Each rotor motor of a spraying drone sits on a ring that closes the pod beneath it and cools the drive board inside. Heights are from the arm's axis; the motor's axis is the centre.

The motor's base is 66 mm across, seats at +20 and has four M3 threads on a 32 mm circle. Three 2.9 mm leads come down side by side at x = 29, in a rubber grommet of 6.5 x 13.1 mm. The pod's rim is at +10, 76 mm across, with a bore of 71.4. Its screw posts end at +5, at (±26, ±16), and M3 screws come up through them.

The board is 64 mm across, with 8.4 mm cut-outs for posts at (±26, ±16). Its upper face hangs at +13.5 on two M3 screws at (0, ±27), and it gives off about 15 W. The rotor lifts 50 N with 1.3 N m of torque. Rain and spray must stay out. Yearly need: 32,000.

Heat, lift and sealing meet in one piece, and 32,000 a year pay for a die. I die-cast it in aluminium A380.

A 3 mm plate forms the motor's seat. Between it and the board remain 3.5 mm, for a soft thermal pad. The heat flows outward to 28 fins round the edge, which stand in the rotor's downwash. They end 0.2 mm above the pod's rim, so the posts and not the fins take the clamping.

Four posts reach down to +5 and meet the pod's own. Their M3 threads are blind, so no water runs down past the screws from above. From below it can creep up them to the joint at +5, which only the clamping closes; a smear of silicone goes on those faces. The two board posts are tapped through, since the motor's base covers them.

A skirt enters the bore with about 0.2 mm of play. Its O-ring groove is turned after casting: a 1.5 mm cord in a 1.25 mm gap is squeezed by a sixth. The corners of the posts' ribs would stand up to 0.07 mm proud of the groove's floor in eight places; the turning takes them off, to 68.9 mm across all round. A 6 x 12.6 mm window passes the motor leads.

The part in build123d (millimetres):

```python
"""Motor ring. Motor seat and heat sink of the drive board."""

import math
from build123d import *

Z = Vector(0, 0, 1)
DRAFT = 0.6
M3_CLEAR = 3.4
POD_R = 38
POD_RIM = 10
POD_BOLTS = [(x, y) for x in (-26, 26) for y in (-16, 16)]
POD_POST = 5
RING_TOP, RING_T, FINS = 20, 3, 28
MOTOR_BOLTS = [(16, 0), (0, 16), (-16, 0), (0, -16)]
DRIVE_Z = 13.5
DRIVE_BOLTS = [(0, -27), (0, 27)]
PHASE_WAY = 29
PHASE_WINDOW = (6, 12.6)
RING_GROOVE = (34.45, 6.9, 2)  # radius, height and width


def lean(depth, angle=DRAFT):
    return depth * math.tan(math.radians(angle))


def level(z):
    return Plane.XY.offset(z)


def box(u0, u1, v0, v1):
    return [(u0, v0), (u1, v0), (u1, v1), (u0, v1)]


def centred(w, h, u=0, v=0):
    return box(u - w / 2, u + w / 2, v - h / 2, v + h / 2)


def outline(points, radius=0):
    area = sum(a[0] * b[1] - a[1] * b[0] for a, b in zip(points, [*points[1:], points[0]]))
    with BuildSketch() as sketch:
        Polygon(*(points if area > 0 else points[::-1]), align=None)
        if radius:
            fillet(sketch.vertices(), radius)
    return sketch.face()


def pad(plane, points, depth, radius=0, draft=0, both=False, mode=Mode.ADD):
    """Extrudes an outline with round corners; it narrows away from the plane by the draft."""
    face = plane * (outline(points, radius) if isinstance(points, list) else points)
    ways = (depth, -depth) if both else (depth,)
    halves = [extrude(face if way > 0 else -face, abs(way), taper=draft, mode=Mode.PRIVATE) for way in ways]
    add(halves[0] + halves[1] if both else halves[0], mode=mode)


def pocket(plane, points, depth, radius=0, draft=0, both=False):
    pad(plane, points, depth, radius, draft, both, Mode.SUBTRACT)


def turned(profile, at=(0, 0, 0), way=Z, corners=(), mode=Mode.ADD):
    """Revolves a profile of (radius, height); corners lists (index, radius) of those that are rounded."""
    face = outline(profile)
    for index, radius in corners:
        face = face.fillet_2d(radius, [face.vertices().sort_by_distance((*profile[index], 0))[0]])
    add(Plane(at, z_dir=way) * Solid.revolve(Plane.XZ * face, 360, Axis.Z), mode=mode)


def boss(at, way, d, length, draft=0, mode=Mode.ADD):
    turned([(0, 0), (d / 2, 0), (d / 2 - lean(length, draft), length), (0, length)], at, way, mode=mode)


def hole(at, way, d, depth, draft=0):
    boss(at, way, d, depth, draft, Mode.SUBTRACT)


def groove(radius, height, width):
    tube((0, 0, height), Z, 2 * radius + 4, 2 * radius, width, Mode.SUBTRACT)


def blind_hole(at, way, d, depth, core, core_depth):
    """A blind hole, tapped or reamed to d, that ends in the drill's point."""
    turned([(0, 0), (d / 2, 0), (d / 2, depth), (core / 2, depth), (core / 2, core_depth), (0, core_depth + 0.3 * core)], at, way, mode=Mode.SUBTRACT)


def tube(at, way, d, bore, length, mode=Mode.ADD):
    turned(box(bore / 2, d / 2, 0, length), at, way, mode=mode)


tapped = True

under = RING_TOP - RING_T
with BuildPart() as part:
    turned([(0, RING_TOP), (POD_R - 1, RING_TOP), (POD_R, RING_TOP - 1), (POD_R + 0.1, under), (35.6, under), (35.45, 6), (33.2, 6), (33, under), (0, under)])
    for k in range(FINS):
        pad(Plane(Rot(0, 0, (k + 0.5) * 360 / FINS) * Pos(0, 0, under)), box(34.5, POD_R - 0.1, -0.9, 0.9), POD_RIM + 0.2 - under, draft=1.5)
    for x, y in POD_BOLTS:
        boss((x, y, under), -Z, 7, under - POD_POST, 1)
        pad(Plane((x, y, under), x_dir=(x, y, 0), z_dir=Z), box(0, 4, -3.2, 3.2), 6.2 - under, draft=1)
        if tapped:
            blind_hole((x, y, POD_POST), Z, 3, 9.5, 2.5, 11.5)
    if tapped:
        groove(*RING_GROOVE)  # after the ribs, whose corners reach past its floor
    for x, y in DRIVE_BOLTS:
        boss((x, y, under), -Z, 6.5, under - DRIVE_Z, 2)
        if tapped:
            hole((x, y, DRIVE_Z), Z, 3, 10)
    for x, y in MOTOR_BOLTS:
        hole((x, y, under), Z, M3_CLEAR, RING_T)
    pocket(level(under), centred(*PHASE_WINDOW, PHASE_WAY), RING_T, 2)

result = part.part
```
